Inside a robot's wrist, a hypoid ring gear drives a bevel wheel on the same axis with up to 63 N m, and the shaft that joins them runs in two 6004 bearings (20 x 42 x 12 mm). Measured from the inner face of the first bearing, that bearing fills 0 to 12 mm and the second 43.5 to 55.5 mm; the bevel wheel's bore lies from −14 to −0.5 mm and the ring gear's from 29.5 to 43 mm, both 20 mm with two opposite keyways 6 mm wide, and 0.5 mm shims fill the gaps beside them. The second bearing and the ring gear must go on and off by hand for shimming in the built wrist, everything runs in grease, and 300 are needed a year.

Everything on the shaft is located from one collar, 25 mm across, from 12 to 29 mm. The first bearing is pressed against one side of it on a 20.01 mm journal. Ring gear and second bearing go onto 19.98 to 19.99 mm at the other side. Plain 20 mm would be too tight for the bearing: its bore is 19.990 to 20.000 mm, so it would have no clearance, could be 0.01 mm tight and wouldn't go on and off by hand. The smaller seat gives it 0 to 0.02 mm of clearance.

The shaft stops 0.3 mm short of the outermost faces at both ends, where M4 threads take screws with end washers. The washers therefore clamp gears and bearing rings, not the shaft.

One key per gear would be pressed too hard: 63 N m at 10 mm radius is 6.3 kN, or 210 MPa on the 2.5 by 12 mm that stands in the gear. Two opposite keys halve that. Their keyways are 3.5 mm deep and leave a 13 mm core. Taken alone, the core sees 16 × 63,000 / (π × 13³) = 146 MPa of shear, which C45 bears.

The shaft is turned, then the keyways are milled.

The part in CadQuery (millimetres):

```python
"""Idler shaft, along z. The first bearing's inner face, from which the brief measures, is at z = 40.5."""

import cadquery as cq

LEAD_IN = 0.5
SHIM_T = 0.5  # nominal: shims are chosen at assembly, in steps of 0.02
PITCH = {4: 0.7}  # ISO 261
DRILL_POINT = 0.3  # of the diameter, at 118 degrees


def tap(size, depth):
    """A tapped hole with its pilot hole, going down from the origin."""
    core, deep = size - PITCH[size], depth + 2 * PITCH[size]
    return (
        cq.Workplane("XZ")
        .polyline([
            (0, 0), (size / 2, 0), (size / 2, -depth), (core / 2, -depth),
            (core / 2, -deep), (0, -deep - DRILL_POINT * core),
        ])
        .close()
        .revolve(360, (0, 0), (0, 1))
    )


BALL_20 = (20, 42, 12)


def k6(size):
    """The journal on which a ball bearing is pressed."""
    return size[0] + 0.01


WRIST_OUTER = -86
COVER_SEAT = -2
BODY_FACE = 36
IDLER_D, IDLER_COLLAR, IDLER_BEARINGS = BALL_20[0], 25, (BODY_FACE + 4.5, COVER_SEAT - WRIST_OUTER)
IDLER_SLIDE = IDLER_D - 0.015  # 19.98 to 19.99: ring gear and second bearing go on and off by hand
IDLER_SHOULDER, IDLER_END = (z + BALL_20[2] for z in IDLER_BEARINGS)
IDLER_START, J6_RING_Z, IDLER_KEYS, END_WASHER_T = 24, 70, (33, 76.5), 2.5
END_WASHER_NIP = 0.3
IDLER_TIP, IDLER_TAIL = IDLER_START + END_WASHER_T + END_WASHER_NIP, IDLER_END - END_WASHER_NIP
KEY_W = 6
KEY_L = 12
KEY_DEPTH = 3.5

shaft = (
    cq.Workplane("XY", origin=(0, 0, IDLER_TIP))
    .circle(k6(BALL_20) / 2)
    .extrude(IDLER_SHOULDER - IDLER_TIP)
    .faces("<Z")
    .chamfer(LEAD_IN)
    .faces(">Z")
    .workplane()
    .circle(IDLER_COLLAR / 2)
    .extrude(J6_RING_Z - SHIM_T - IDLER_SHOULDER)
    .faces(">Z")
    .workplane()
    .circle(IDLER_SLIDE / 2)
    .extrude(IDLER_TAIL - (J6_RING_Z - SHIM_T))
    .faces(">Z")
    .chamfer(LEAD_IN)
)

keyways = (
    cq.Workplane("YZ")
    .workplane(offset=IDLER_D / 2 - KEY_DEPTH)
    .pushPoints([(0, z) for z in IDLER_KEYS])
    .slot2D(KEY_L + KEY_W, KEY_W, 90)
    .extrude(KEY_DEPTH + (IDLER_COLLAR - IDLER_D) / 2)
)

end_hole = tap(4, 9)

result = (
    shaft
    .cut(keyways)
    .cut(keyways.mirror("YZ"))
    .cut(end_hole.rotate((0, 0, 0), (1, 0, 0), 180).translate((0, 0, IDLER_TIP)))
    .cut(end_hole.translate((0, 0, IDLER_TAIL)))
)
```
